This part links a ball nut to the hollow rod of an electric cylinder and slides in its barrel. Datum: its lower face.

- From below comes the nut: a 63 mm body 69 long, and a flange with eight M8 screws on a 78 mm circle, unevenly spaced: seen from the axis, they lie 15 and 45 degrees to either side of each of the barrel's two keyways. The 40 mm screw runs on through the part into the rod.
- The rod's M60 x 2 thread enters 35 mm at the top.
- The barrel's bore is 96 mm, with two opposite keyways 12.4 mm wide that reach 51.5 mm from the axis.
- Guide tape 15 x 2.5 mm and two plastic keys, 50 x 12 x 9 mm, are supplied.
- Switches outside the barrel sense a 16 x 4 mm magnet, 65 mm up and square to the keyways.
- Peak force is 36 kN and peak torque 70 N m.
- Air must be able to leave the rod as the screw enters.
- Yearly need: 180.

The magnet's field has to reach the switches, so steel is out. 7075-T6 is non-magnetic and strong enough for the threads: a pull of 36 kN puts 4.5 kN on each M8 screw.

The part is turned, 95 mm across and 130 long. That holds an 80 mm room for the nut, a 15 mm web with a 44 mm hole for the screw, and 35 mm for the rod's thread.

Two tape grooves, 99 mm between centres, keep it straight in the bore. Their floors are 90.75 mm across, so the tape stands 0.375 mm proud and runs with 0.25 mm of play. The aluminium itself stays off the barrel.

The key pockets and the magnet's pocket end 42 mm from the axis, leaving 10.5 mm of wall around the nut. The magnet sits 1.5 mm below the surface. A 5 mm hole through the web's side vents the rod.

CAD program (CadQuery, mm):

```python
"""Piston."""

import math
import cadquery as cq

BARREL_BORE = 96
NUT_D = 63
NUT_BOLTS = 78
NUT_ANGLES = (15, 45, 135, 165, 195, 225, 315, 345)
PISTON_D, PISTON_L, PISTON_NUT_ROOM, PISTON_BORE = 95, 130, 80, 44
BAND_T, BAND_W, BANDS = 2.5, 15, (8, 107)
BAND_PLAY = 0.25
BAND_D = BARREL_BORE - BAND_PLAY
BAND_SEAT_D = BAND_D - 2 * BAND_T
SLIDER_W, SLIDER_L, SLIDER_IN, SLIDER_OUT = 12, 50, 42, 51  # keys that keep the nut from turning
MAGNET_T = 4
MAGNET_IN = 42
MAGNET_SEAT_D = 16.1
PISTON_VENT_D, PISTON_VENT_Z = 5, 88
ROD_THREAD_D = 60
ROD_IN_PISTON = 35
RELIEF_W = 4
PITCH = {3: 0.5, 4: 0.7, 5: 0.8, 6: 1, 8: 1.25, 10: 1.5, 12: 1.75, 16: 2}
LEAD_IN = 0.5


def circle(d, angles):
    return [(d / 2 * math.cos(math.radians(a)), d / 2 * math.sin(math.radians(a))) for a in angles]


def tap_drill(size):
    return round(size - PITCH[size] + 0.001, 1)


def drill_depth(size, thread):
    return thread + 3 * PITCH[size]


NUT_THREAD = 20


def disc(d, z0, z1):
    return cq.Workplane("XY", origin=(0, 0, z0)).circle(d / 2).extrude(z1 - z0)


def tapped(size, thread):
    """A blind hole up from the origin, ending in the drill's point."""
    r, depth = tap_drill(size) / 2, drill_depth(size, thread)
    return (
        cq.Workplane("XZ")
        .polyline([
            (0, 0),
            (size / 2, 0),
            (size / 2, thread),
            (r, thread),
            (r, depth),
            (0, depth + r / math.tan(math.radians(59))),
        ])
        .close()
        .revolve(360, (0, 0), (0, 1))
    )


PISTON_SEAT = PISTON_L - ROD_IN_PISTON
INNER_RELIEF = 0.5

# Aluminium, so that the magnet's field reaches the switches.
piston = disc(PISTON_D, 0, PISTON_L)
for z in BANDS:
    piston = piston.cut(
        cq.Workplane("XY", origin=(0, 0, z)).circle(BARREL_BORE / 2).circle(BAND_SEAT_D / 2).extrude(BAND_W)
    )
piston = (
    piston
    .cut(disc(PISTON_BORE, 0, PISTON_L))
    .cut(disc(NUT_D, 0, PISTON_NUT_ROOM))
    .cut(disc(ROD_THREAD_D, PISTON_SEAT, PISTON_L))
    .cut(disc(ROD_THREAD_D + INNER_RELIEF, PISTON_SEAT, PISTON_SEAT + RELIEF_W))
    .faces("<Z or >Z").edges().chamfer(LEAD_IN)
)

nut_hole = tapped(8, NUT_THREAD)
for x, y in circle(NUT_BOLTS, NUT_ANGLES):
    piston = piston.cut(nut_hole.translate((x, y, 0)))

for side in (1, -1):
    seat = cq.Plane(origin=(side * SLIDER_IN, 0, PISTON_L / 2), xDir=(0, 0, 1), normal=(side, 0, 0))
    piston = piston.cut(cq.Workplane(seat).slot2D(SLIDER_L, SLIDER_W).extrude(SLIDER_OUT - SLIDER_IN))

magnet_seat = (
    cq.Workplane("ZX", origin=(0, MAGNET_IN, PISTON_L / 2)).circle(MAGNET_SEAT_D / 2).extrude(2 * MAGNET_T)
)
vent = cq.Workplane("ZX", origin=(0, 0, PISTON_VENT_Z)).circle(PISTON_VENT_D / 2).extrude(PISTON_D)
piston = piston.cut(magnet_seat).cut(vent)

result = piston
```
